This part protects the charging socket on the side of an electric carrier.

- Datum: the hull's flat outer face and the socket's axis.
- The socket's collar has an M42 × 1.5 thread and ends 14 mm from the hull, with a seal in its rim that must be pressed.
- Round the collar lies a flange, 68 × 50 mm and 3 mm thick, with two screw heads that reach 5.2 mm.
- The cover comes off by gloved hand, without tools, and hangs on a wire lanyard 1.5 mm thick. The lanyard must not wind up as the cover turns.
- A tyre's tread passes 102 mm from the axis.
- Mud, stones thrown by the wheel, hose water.
- One per vehicle, 100 a year.

The cover must screw down onto a seal while clearing everything round the collar, so it is a shallow cup with a threaded middle.

It is turned from a slice of 6061-T6 bar. At 100 a year that needs no mould, and solid metal stands up to stones. The outside is 140 mm across, a rim that a glove can turn, and stays 32 mm from the tyre. The rim is to be knurled for grip; the model leaves the knurl out.

The M42 × 1.5 bore ends on a flat floor 14 mm from the hull, which presses the seal. Behind 6 mm of thread a 42.5 mm relief lets the tool run out. Those 6 mm are four threads, enough for a cap. To come off, they must travel 8.5 mm, from 5.5 mm off the hull to the collar's end at 14 mm, between five and six turns: still quick by hand. The floor is 2 mm thick.

A recess 120 mm across and 5.5 mm from the hull clears the flange and its screw heads. The rim ends 0.5 mm from the hull, so only the seal touches.

The lanyard's loop lies in a groove round the rim, 2 mm wide and 2 mm deep, and the cover turns inside it.

The model, in CadQuery:

```python
"""Charge cover. A screw cap; between five and six turns by hand take it off, and it hangs on its lanyard. The rim's knurl is not drawn."""

import cadquery as cq

CHARGE_COVER = (140, 16)
CHARGE_D = 42
CHARGE_RIM = 14
LANYARD_GROOVE = (136, 2.5, 4.5)

CHARGE_ROOM, CHARGE_GAP, CHARGE_RELIEF = (120, 5.5), 0.5, (CHARGE_D + 0.5, CHARGE_RIM - 2.5, CHARGE_RIM)


def disc(diameter, z0, z1):
    """A round disc about the Z axis, between two heights."""
    return cq.Workplane("XY", origin=(0, 0, z0)).circle(diameter / 2).extrude(z1 - z0)


def round_groove(one, other, z0, z1):
    """The ring between two diameters, to be cut out of a part."""
    return cq.Workplane("XY", origin=(0, 0, z0)).circle(one / 2).circle(other / 2).extrude(z1 - z0)


cover = (
    disc(CHARGE_COVER[0], CHARGE_GAP, CHARGE_COVER[1])
    .faces(">Z").edges().fillet(4)
    .cut(disc(CHARGE_ROOM[0], CHARGE_GAP, CHARGE_ROOM[1]))
    .faces("<Z").edges().chamfer(0.5)
    .cut(disc(CHARGE_D, CHARGE_GAP, CHARGE_RIM))
    .cut(disc(*CHARGE_RELIEF))
    .cut(round_groove(CHARGE_COVER[0], *LANYARD_GROOVE))
)

result = cover
```
